If the lower limit switch of our plate sealer fails, something must stop the press before its platen, at up to 200 °C, reaches the drawer.

The crosshead runs on two vertical 12 mm rods that stand on a flat bed. Its ball bushings, 21 mm outside, have flanges of 27 × 42 mm, whose undersides are 121 mm above the bed when the press is raised. They must be stopped after 51 mm of travel, when the platen is 1.5 mm above the tray. Design the stop that goes round each rod.

The lift motor can stall against the stops with about 500 N, and one may touch before the other. Cable mounts on the bed leave a free circle of 19 mm diameter round the rod. Under the flanges, screw heads leave one of 25 mm. Each machine takes two, which makes 2,000 a year.

A plain length of tube needs no fixing, since the rod already holds it in place. The height of the stop follows from the travel: 121 − 51 = 70 mm. A loose washer on top takes 3 mm of it, which leaves 67 mm for the tube.

I saw it from 6061-T6 tube, 16 mm outside with a 1.5 mm wall, and tumble it to take off the burrs so that it stands flat. The 13 mm bore leaves 0.5 mm all round the rod. The sleeve drops over it freely and needs no screw or glue. The outside stays at least 1 mm within the free circle, even when the sleeve lies against the rod.

The wall's section is π / 4 × (16² − 13²) = 68 mm². If one sleeve takes the whole stall force, 500 / 68 = 7.4 MPa, far below what the alloy bears.

The washer is there for the ball bushing. Its steel shell begins only about 17 mm across, so the 16 mm sleeve alone would meet the seal and ball cage inside it, and could push them in and let the platen down on to the tray. The washer is turned from steel, 13 mm inside, 23 mm outside and 3 mm thick, zinc-plated, and drops over the rod after the sleeve. It reaches past the 21 mm shell on to the flange, and clears the screw heads by 0.5 mm even when it lies against the rod. It sits 67 mm up, far above the cable mounts. Sleeve and washer together make 67 + 3 = 70 mm. The washer is a piece of its own, two to a machine, and the program draws the sleeve alone.

The model, in CadQuery:

```python
"""Stop sleeve. Stands loose on the bed, captive on its guide rod."""

import cadquery as cq

plate_t = 12
bed_z = 134
bed_top = bed_z + plate_t
stroke = 51
platen_z = 225
platen_t = 14
air_gap = 10
backing_t = 6
backing_z = platen_z + platen_t + air_gap
backing_top = backing_z + backing_t
spring_long = 18
crosshead_z = backing_top + spring_long
bushing_flange = 6
washer_t = 3  # loose steel washer on top, 13 x 23, bears on the bushing's shell and flange
sleeve_d, sleeve_wall, sleeve_long = 16, 1.5, crosshead_z - bushing_flange - stroke - bed_top - washer_t

sleeve = (
    cq.Workplane("XY")
    .circle(sleeve_d / 2)
    .circle(sleeve_d / 2 - sleeve_wall)
    .extrude(sleeve_long)
)

result = sleeve
```
